This part supports the free front end of a 30 mm lead screw that hangs under a test rig's base and turns at 140 rpm; another block takes all the thrust, so only about 50 N of screw weight acts here. It hangs from an 80 mm wide bed whose underside is 95 mm above the screw's axis, with two 11 mm holes 50 mm apart across that axis, and the floor is 115 mm below the axis. Its bearing measures 20 x 47 x 14 mm and is held on the screw between a shoulder and a circlip, and behind the bearing a plastic sleeve with a spigot 46.9 mm across and 15 mm long must be held against turning and sliding. The room is dry, and two are built a year.

With 50 N to carry, the interfaces set the size, not the strength. A piece of 80 mm wide 6061-T6 flat bar matches the bed. It is 35 mm thick, which holds the 14 mm bearing and the 15 mm spigot one behind the other with room to spare.

One bore of 47 H7 (47.000 to 47.025 mm, measured after anodising) goes straight through and serves both. It has no shoulder, as the block should guide the screw sideways and leave the thrust to the other block. For this the bearing must slide in the bore with the screw, as 10 degrees of warming make the aluminium base grow 0.2 mm more than the steel screw over the 1.7 m between the two blocks. A tight seat of 46.98 mm, 0.02 mm smaller than the bearing, would grip it and bring thrust into this block. The set screw still holds the spigot in the wider bore.

The block reaches 45 mm below the axis. That leaves 21.5 mm of metal under the bore and 70 mm to the floor. An M6 thread runs up through this metal into the bore, where a set screw grips the sleeve's spigot.

Two M10 threads, 24 mm deep, meet the bed's holes from above. The block is sawn, faced, bored and anodised.

The model, in FreeCAD:

```python
"""Front block."""

import FreeCAD as App
import Part
from FreeCAD import Vector

Y = Vector(0, 1, 0)
Z = Vector(0, 0, 1)
PITCH = {4: 0.7, 5: 0.8, 6: 1, 8: 1.25, 10: 1.5, 12: 1.75, 16: 2}


def grid(first, second):
    return [(a, b) for a in first for b in second]


def both(size):
    return (-size, size)


SPINE_LOW = 230
SEAT_47 = 47.01  # 47 H7, measured after anodising: the bearing slides in it with the screw
SCREW_Z = 115
BED_W = 80
BED_T = 20
BED_LOW = SPINE_LOW - BED_T
BLOCK_H, BLOCK_X = 140, 25
BLOCK_TOP = BED_LOW - SCREW_Z
FRONT_T = 35
SLEEVE_SPIGOT = 15


def drill_point(d, way, point, depth):
    return Part.makeCone(d / 2, 0, 0.3 * d, point + way * depth, way)


def bored(shape, d, way, points, depth, lead=0.5):
    """A flat-bottomed or through seat with a lead-in."""
    for p in points:
        shape = shape.cut(Part.makeCylinder(d / 2, depth, Vector(*p), way))
        if lead:
            shape = shape.cut(Part.makeCone(d / 2 + lead, d / 2, lead, Vector(*p), way))
    return shape


def core(m):
    return round(m - PITCH[m] + 0.001, 1) if m != 12 else 10.2


def tapped(shape, m, way, points, depth, blind=True):
    deep = depth + 3 * PITCH[m] if blind else depth
    for p in points:
        point = Vector(*p)
        shape = shape.cut(Part.makeCylinder(m / 2, depth, point, way))
        if blind:
            shape = shape.cut(Part.makeCylinder(core(m) / 2, deep, point, way))
            shape = shape.cut(drill_point(core(m), way, point, deep))
    return shape


def at_z(z, points):
    return [(x, y, z) for x, y in points]


def block(x, y, z):
    """A box between the limits given for each axis."""
    return Part.makeBox(x[1] - x[0], y[1] - y[0], z[1] - z[0], Vector(x[0], y[0], z[0]))


def hung_block(length, rows):
    """A block under the bed, with the screw's axis along y."""
    shape = block(both(BED_W / 2), (0, length), (BLOCK_TOP - BLOCK_H, BLOCK_TOP))
    return tapped(shape, 10, -Z, at_z(BLOCK_TOP, grid(both(BLOCK_X), rows)), 24)


house = hung_block(FRONT_T, (FRONT_T / 2,))
house = bored(house, SEAT_47, -Y, [(0, FRONT_T, 0)], FRONT_T)
house = tapped(house, 6, Z, [(0, FRONT_T - SLEEVE_SPIGOT / 2, BLOCK_TOP - BLOCK_H)], 23, blind=False)

result = house.removeSplitter()
Part.show(result)
```
